- Threaded mouth for the 10 litre chemical tank of a spraying drone, filled from buckets. Datum: the tank's flat top.
- Tank: HDPE, 3 mm wall, with a Ø94 hole. The joint must be permanent and tight.
- Screw cap: 100 mm thread, 5 mm pitch, engaging from 10 to 20.6 mm up. The cap's lower edge is 5 mm above the tank.
- Cap gasket: a ring from Ø84 to Ø94.6, pressed on the neck's rim 23 mm up.
- A strainer basket hangs in the neck: body Ø84, rim Ø88.6 and 1.5 mm thick, flush with the neck's rim.
- Pesticide and fertiliser; closed by hand many times a day.
- 500 a year.

Only the same plastic welds soundly to the tank, so the neck is HDPE. At 500 a year I turn it from thick pipe, which avoids the cost of a mould with slides that part sideways to free the outside thread.

A 93.8 mm spigot centres it in the tank's hole. The flange, 108 mm across and 3 mm thick, gives a weld face 7 mm wide all round and stays 2 mm under the cap's edge. The ring is round, so it can be spin-welded.

The bore is 86 mm, which lets the basket through with 1 mm to spare all round. A step of 89 mm, 1.5 mm deep, takes the basket's rim flush, so the gasket closes over both. Below the thread the neck is 93 mm across, with a 3.5 mm wall. The thread runs from 10 mm up to the rim, where a 2.5 mm chamfer helps the cap to start.

The model, in CadQuery:

```python
"""Filler neck."""

import cadquery as cq

TANK_WALL = 3
NECK_HOLE = 94
NECK_BORE = 86
NECK_FLANGE = (108, 3)
NECK_D = 100
NECK_THREAD = (10, 23)
BASKET_RIM = (89, 1.5)

NECK_ROOT_D, NECK_SPIGOT_D, NECK_CHAMFER = NECK_D - 7, NECK_HOLE - 0.2, 2.5
NECK_INSIDE = [(BASKET_RIM[0] / 2, NECK_THREAD[1]), *[(d / 2, NECK_THREAD[1] - BASKET_RIM[1]) for d in (BASKET_RIM[0], NECK_BORE)]]

# A turned ring that is spin-welded into the tank
(flange_d, flange_t), (start, end) = NECK_FLANGE, NECK_THREAD
neck = (
    cq.Workplane("XZ")
    .polyline([
        (NECK_BORE / 2, -TANK_WALL),
        (NECK_SPIGOT_D / 2, -TANK_WALL),
        (NECK_SPIGOT_D / 2, 0),
        (flange_d / 2, 0),
        (flange_d / 2, flange_t),
        (NECK_ROOT_D / 2, flange_t),
        (NECK_ROOT_D / 2, start),
        (NECK_D / 2, start),
        (NECK_D / 2, end - NECK_CHAMFER),
        (NECK_D / 2 - NECK_CHAMFER, end),
        *NECK_INSIDE,
    ])
    .close()
    .revolve(360, (0, 0, 0), (0, 1, 0))
)

result = neck
```
